Ten vacuum nozzles at 16 mm pitch are each served by one station of a valve bank, and this part leads the air from the valve bank to their tubes and holds the upper ends of their return springs. It sits on the head's front face, from which all depths are taken, and heights count from the tops of the nozzle motors below: the valve bank's gasket lies 45 mm up, with 3 mm ports 30 mm out, each 6 mm to the left of its nozzle's line, seen from the front, and the springs, 7 mm in diameter and of 0.55 mm wire, hang on the nozzles' lines, hooked 40 mm out and 37 mm up. Two M4 x 20 screws hold the part to the head, 90 mm either side of its middle and 20 mm up, and two M4 x 12 screws hold the valve bank's 6 mm foot on top, 90 mm either side and 18 mm out. Each spring pulls down with up to 4.2 N, the tubes are 4 mm outside and leave forward, the air ranges from -80 kPa to 0.6 MPa, and 120 pieces are made a year.

Ten separate airways and ten spring hooks must fit in 16 mm steps. Loose fittings and pins would add twenty joints, half of them able to leak, so nipples and pegs are milled from the same 6061 block, 196 x 36 x 35 mm without them.

Each airway is two drillings: 3 mm down from the gasket face and 1.5 mm in through the nipple. Both start at openings that are needed anyway, so nothing has to be plugged.

The nipples stand 17 mm below the pegs, where the springs pass. Set 6 mm to one side, a 4 mm tube clears its 7 mm spring by 6 - 2 - 3.5 = 0.5 mm. Where it is stretched over the 3 mm nipple, a tube of 2.5 mm bore grows to about 4.4 mm, which leaves 6 - 2.2 - 3.5 = 0.3 mm.

The pegs are 3 mm thick, with a 0.8 mm groove that keeps the spring's eye from sliding off. The spring pulls 4 mm from the root: 4.2 x 4/(π x 3³/32) = 6 MPa. The block is anodised.

The model, in CadQuery:

```python
"""Manifold. One drilled way for each spindle, from the valve bank's gasket on top to the nipple in front, over which its tube is pushed.

The head's front face lies at y = 95, and the tops of the nozzle motors at z = 1170. +y points forward, so +x is to the left, seen from the front.
"""

import cadquery as cq

PITCH = {4: 0.7}
CLEARANCE = {4: 4.5}
CAP_HEAD = {4: (7, 3)}  # across, key

STATION_PITCH = 16
SPINDLES = 10
GUIDE_HIGH = 28
SEAT = 2  # the head's back is milled this deep, to sit on the plate behind it
BEAM_Y = 45
PLATE_Y = (BEAM_Y + GUIDE_HIGH, BEAM_Y + GUIDE_HIGH + 12)
HEAD_Y = (PLATE_Y[1] - SEAT, PLATE_Y[1] + 10)
CARRIER_Y = (126, 131)
SPRING_Y, SPRING_Z, PEG_D, PEG_L, PEG_NECK, PEG_GROOVE = 135, (1143, 1207), 3, 7, 2.4, 0.8
MANIFOLD_X, MANIFOLD_Y, MANIFOLD_Z, PORT_Z, PORT_OFFSET = 98, (HEAD_Y[1], CARRIER_Y[1]), (1180, 1215), 1190, 6
PORT_Y, PORT_D, NIPPLE_BORE = 125, 3, 1.5
SCREW_D, SCREWS_X = 4, 90
MANIFOLD_SCREW_SINK = 22
VALVE_SCREW_LENGTH, VALVE_SCREW_GRIP = 12, 6


def back(x, y, z):
    """Workplane that faces the +y side; its local axes run along z and x."""
    return cq.Workplane("ZX", origin=(x, y, z))


def top(x, y):
    return cq.Workplane("XY", origin=(x, y, MANIFOLD_Z[1]))


manifold = cq.Workplane("XY", origin=(0, MANIFOLD_Y[0], MANIFOLD_Z[0])).box(
    2 * MANIFOLD_X,
    MANIFOLD_Y[1] - MANIFOLD_Y[0],
    MANIFOLD_Z[1] - MANIFOLD_Z[0],
    centered=(True, False, False),
)

# spring pegs
for y0, y1, d in (
    (CARRIER_Y[1], SPRING_Y - PEG_GROOVE / 2, PEG_D),
    (SPRING_Y - PEG_GROOVE / 2, SPRING_Y + PEG_GROOVE / 2, PEG_NECK),
    (SPRING_Y + PEG_GROOVE / 2, CARRIER_Y[1] + PEG_L, PEG_D),
):
    manifold = manifold.union(
        back(0, y0, SPRING_Z[1])
        .rarray(1, STATION_PITCH, 1, SPINDLES)
        .circle(d / 2)
        .extrude(y1 - y0)
    )

# nipples
manifold = manifold.union(
    back(PORT_OFFSET, MANIFOLD_Y[1], PORT_Z)
    .rarray(1, STATION_PITCH, 1, SPINDLES)
    .circle(PORT_D / 2)
    .extrude(PEG_L)
)

# drilled ways
manifold = (
    manifold.copyWorkplane(top(PORT_OFFSET, PORT_Y))
    .rarray(STATION_PITCH, 1, SPINDLES, 1)
    .hole(PORT_D, MANIFOLD_Z[1] - PORT_Z + 2)
    .copyWorkplane(back(PORT_OFFSET, MANIFOLD_Y[1] + PEG_L, PORT_Z))
    .rarray(1, STATION_PITCH, 1, SPINDLES)
    .hole(NIPPLE_BORE, MANIFOLD_Y[1] + PEG_L - PORT_Y)
)

# Clearance holes and counterbores for screws that pass through the part.
manifold = (
    manifold.copyWorkplane(back(0, MANIFOLD_Y[1], PORT_Z))
    .pushPoints([(0, -SCREWS_X), (0, SCREWS_X)])
    .cboreHole(CLEARANCE[SCREW_D], CAP_HEAD[SCREW_D][0] + 1, MANIFOLD_SCREW_SINK)
)

# Tapped holes: the thread runs 1.5 pitches past the screw's tip, and the core hole 2 more.
pitch = PITCH[SCREW_D]
reach = VALVE_SCREW_LENGTH - VALVE_SCREW_GRIP
for d, depth in (
    (SCREW_D, reach + 1.5 * pitch),
    (round(SCREW_D - pitch, 1), reach + 3.5 * pitch),
):
    manifold = (
        manifold.copyWorkplane(top(0, (MANIFOLD_Y[0] + MANIFOLD_Y[1]) / 2))
        .pushPoints([(-SCREWS_X, 0), (SCREWS_X, 0)])
        .hole(d, depth)
    )

result = manifold
```
